Design the clockwise propeller (seen from above) for a 61 g quadcopter with four rotors, each lifting 15 gf in a hover and up to 29 gf at about 22,000 rpm. It goes on a plain 1.0 mm motor shaft that ends 5 mm above the motor can, over a cap that rises 1.25 mm above the can; the next rotor's axis is 87 mm away, and from about 26 mm out a roof reaches 4 mm above the can. It must park within a narrow folded craft, where the rear rotor stands 13 mm behind the front one and 2.4 mm lower, so that its blade passes under the front hub; it must survive knocks on furniture, and come off by hand for replacement; 400,000 are needed a year.

Parking in a narrow craft means two blades in line. I make them 64 mm across, since a larger disc needs less hover power, and neighbours 87 mm apart still clear by 23 mm. PP bends on furniture where a stiffer plastic would chip, and it moulds in one shot.

The chord grows to 8.4 mm at mid-blade. The blade angle falls from about 18° near the hub to 10° near the tip, because the tip meets the air faster. Blades are 0.85 mm thick in the middle and 0.55 mm at the edges, and they rise 1 mm toward the tips, away from the roof.

At 22,000 rpm a 0.15 g blade pulls with about 13 N. On roughly 2.6 mm² where it leaves the hub that is only 5 MPa.

The 3.4 mm hub has a 0.95 mm bore, a press fit on the shaft. The bore's floor meets the shaft's end, which leaves the hub 1.15 mm above the cap.

The part in CadQuery (millimetres):

```python
"""Propeller B. Turns clockwise: neighbours have opposite hands, so that their torques cancel. z = 0 is the shaft's end, 5 mm above the motor can."""

import math
import cadquery as cq

DRAFT = 1
SLOPE = math.tan(math.radians(DRAFT))
SHAFT_L = 5
BLADE = [(0.9, 1.2, -1.2, 0.9, 0), (2.6, 2.4, -2.3, 1.7, 0.1), (5, 3.3, -3.3, 2.1, 0.2), (8.5, 3.8, -4.1, 2.2, 0.25), (13, 3.9, -4.5, 2.2, 0.25),
         (18, 3.9, -4.5, 2.0, 0.4), (23, 3.6, -4.0, 1.7, 0.55), (27.5, 3.1, -3.2, 1.3, 0.75), (30.5, 2.5, -2.5, 0.9, 0.9), (32, 1.7, -1.9, 0.6, 1.0)]
BLADE_T = 0.85
BLADE_EDGE = 0.55
BLADE_CAMBER = 0.025
PROP_HUB_D = 3.4
PROP_HUB_Z = (-2.6, 2.6)  # it ends short of the cap, so that the folded rear blade passes under it
PROP_BORE = 0.95
PROP_OVER_MOTOR = 5


def turned(profile):
    """A solid of revolution about the z axis, from (radius, height) points."""
    return cq.Workplane("YZ").polyline(profile).close().revolve(360, (0, 0), (0, 1))


def camber_line(row):
    """Trailing edge, middle and leading edge of a blade's section, as (y, z)."""
    r, lead, trail, rise, z = row
    bow = BLADE_CAMBER * (lead - trail)
    return (trail, z - rise / 2 - bow / 2), ((lead + trail) / 2, z + bow / 2), (lead, z + rise / 2 - bow / 2)


def blade():
    sections = []
    for row in BLADE:
        upper, lower = ([(y, z + way * t / 2) for (y, z), t in zip(camber_line(row), (BLADE_EDGE, BLADE_T, BLADE_EDGE))] for way in (1, -1))
        section = (
            cq.Workplane("YZ", origin=(row[0], 0, 0))
            .spline(upper, parameters=[0, 1, 2])
            .lineTo(*lower[2])
            .spline(lower[::-1], parameters=[0, 1, 2])
            .close()
        )
        sections.append(section.val())
    return cq.Workplane(obj=cq.Solid.makeLoft(sections))


def make_propeller_a():
    """Turns anticlockwise, seen from above."""
    low, high = PROP_HUB_Z
    hub = (
        turned([(0, low), (PROP_HUB_D / 2 + low * SLOPE, low), (PROP_HUB_D / 2, 0), (PROP_HUB_D / 2 - high * SLOPE, high), (0, high)])
        .faces(">Z").edges().fillet(0.6)
    )
    # press fit on the 1 mm motor shaft, which stops on the bore's floor
    bore = turned([(0, low), (PROP_BORE / 2 + 0.2, low), (PROP_BORE / 2, low + 0.3), (PROP_BORE / 2, SHAFT_L - PROP_OVER_MOTOR), (0, SHAFT_L - PROP_OVER_MOTOR)])
    return (
        hub
        .union(blade())
        .union(blade().rotate((0, 0, 0), (0, 0, 1), 180))
        .cut(bore)
    )


result = make_propeller_a().mirror("XZ")
```
